Shaft for a refrigerator fan motor, please; 500,000 a year.

Zero is the middle of the rotor, plus towards the blade. Two bronze bushes, bored 3.18 mm H5 and 6.4 long, are centred at +14 and -14; we want 0.008 to 0.03 mm of clearance in them. A plastic hub is moulded round the shaft from -10.05 to +10.05 and must never slip: it passes 8 mNm of torque, and 40 N along the axis when the blade is pushed on. Loose washers with a 3.2 mm bore slide on from both ends. The blade's push-on hub is made for a 1/8 inch shaft and needs at least 18 mm beyond the motor's nose, which ends at +29.5. At the back the housing is closed at -28.

It turns at about 2,700 rpm for ten years, in damp air and frost.

Damp air and ten years in bronze call for a hard, rust-resisting surface: 420 stainless, hardened and ground.

The shaft has one diameter from end to end, 3.17 mm. It can then go straight through a centreless grinder, the cheapest way to hold h5 in this number, and bushes, washers and blade all fit it. Clearance in the bushes is 0.010 to 0.020 mm.

It runs from -24 to +49.5, 73.5 mm in all. That leaves 20 mm for the blade and 4 mm to the closed end.

Two grooves, 1.5 mm wide and 2.7 mm in diameter, at ±5.75, lock the hub lengthways. One groove wall has 2.0 mm² where the knurl's furrows run out through it, so 40 N puts 20 MPa on the plastic even if the other does nothing. The 10 mm between them, from -5 to +5, carries a straight knurl that takes the torque: 20 furrows at 0.5 mm pitch, 0.1 mm deep. On a smooth bar only the plastic's shrinkage would keep the hub from turning, and that grip slackens as the plastic creeps over ten years. 8 mNm is 5.2 N at the furrows, and their 20 flanks of 1 mm² take it at 0.3 MPa. The knurl is rolled before hardening and grinding, deep enough to leave those 0.1 mm once the crests are ground down to 3.17 mm. Both ends are rounded 0.7 mm, so that they enter bush and blade without scraping.

The model, in CadQuery:

```python
"""Shaft."""

import cadquery as cq

SHAFT_D, SHAFT_TOP, SHAFT_END, TIP = 3.17, 49.5, -24, 0.7  # takes a fan blade with a 1/8 inch push-on hub
KNURL_L, GROOVE_D, GROOVE_W = 10, 2.7, 1.5  # the hub keys into a groove at each end of a knurl, and into the knurl's furrows
FURROWS, FURROW_H = 20, 0.1  # straight knurl of 0.5 pitch, rolled before hardening; the depth is what grinding leaves
GROOVES = [s * (KNURL_L + GROOVE_W) / 2 for s in (1, -1)]

shaft = (
    cq.Workplane("XY", origin=(0, 0, SHAFT_END))
    .circle(SHAFT_D / 2)
    .extrude(SHAFT_TOP - SHAFT_END)
    .edges("%CIRCLE")
    .fillet(TIP)
)
for z in GROOVES:
    ring = (
        cq.Workplane("XY", origin=(0, 0, z))
        .circle(SHAFT_D)
        .circle(GROOVE_D / 2)
        .extrude(GROOVE_W / 2, both=True)
    )
    shaft = shaft.cut(ring)

furrow = (  # runs out into the grooves
    cq.Workplane("XY", origin=(0, 0, GROOVES[1]))
    .polyline([
        (SHAFT_D / 2 - FURROW_H, 0),
        (SHAFT_D / 2 + FURROW_H, 2 * FURROW_H),
        (SHAFT_D / 2 + FURROW_H, -2 * FURROW_H),
    ])
    .close()
    .extrude(KNURL_L + GROOVE_W)
)
for k in range(FURROWS):
    shaft = shaft.cut(furrow.rotate((0, 0, 0), (0, 0, 1), k * 360 / FURROWS))

result = shaft
```
